This block does two jobs on top of a drone's frame: it stops a battery from sliding forward, and it keeps anyone from fitting the canopy back to front, which would crush the antennas.

Datum: on the plate, in the middle of the face that the battery meets; y away from the battery, z up, in mm. The battery weighs 1.81 kg, is 44 high with edges rounded by 3, and lies on pads 4 above the plate. Allow for 3 g, which is 53 N. M3 x 6 screws come up through the 2 mm plate at x = ±9, y = 6.

Over this spot the canopy's inside is 56.8 above the plate at y = 0 and falls to 55.3 at y = 8. Turned round, it would be 46.8 falling to 45.5. Hold a turned canopy up by at least 7. There are 120 to make a year.

The two positions of the canopy differ by about 10 mm in height here, and that difference does the work. A post 53.5 mm high clears the right canopy by about 2 mm and holds a turned one up by nearly 8, more than the 7 asked.

The post is 8 x 8 mm, with its top edges chamfered by 1 mm. It rises from a block 30 mm wide, 12 mm deep and 14 mm high. The battery's flat end starts 7 mm above the plate, so the block meets it over about 6 mm of height, and the post's front, flush with the block, backs it further up. The block's rear slopes away, since the push is taken low down.

Two 4 mm holes, 6 mm deep, take melted-in M3 inserts. Printed PA12 gives block and post in one piece, and it is tough enough for a canopy dropped on it.

The model, in CadQuery:

```python
"""Key stop. A pack stop with a post that only the higher front of the roof clears: a canopy that is turned round stands on it, 8 too high for its studs."""

import cadquery as cq

PACK_STOP = (30, 12, 14)
PACK_STOP_SCREW_X = 9
CANOPY_KEY = (8, 8, 53.5)
INSERT_L = 4
STOP_TAPS = [(k * PACK_STOP_SCREW_X, PACK_STOP[1] / 2) for k in (-1, 1)]


def make_pack_stop():
    """The end of a pack bears on its face, at y = 0."""
    wide, deep, high = PACK_STOP
    taps = cq.Workplane("XY").pushPoints(STOP_TAPS).circle(2).extrude(INSERT_L + 2)
    return (
        cq.Workplane("YZ")
        .polyline([(0, 0), (deep, 0), (deep, high - 6), (4, high), (1, high), (0, high - 1)])
        .close()
        .extrude(wide / 2, both=True)
        .cut(taps)
    )


key = cq.Workplane("XY").box(*CANOPY_KEY, centered=(True, False, False))

result = make_pack_stop().union(key).faces(">Z").edges().chamfer(1)
```
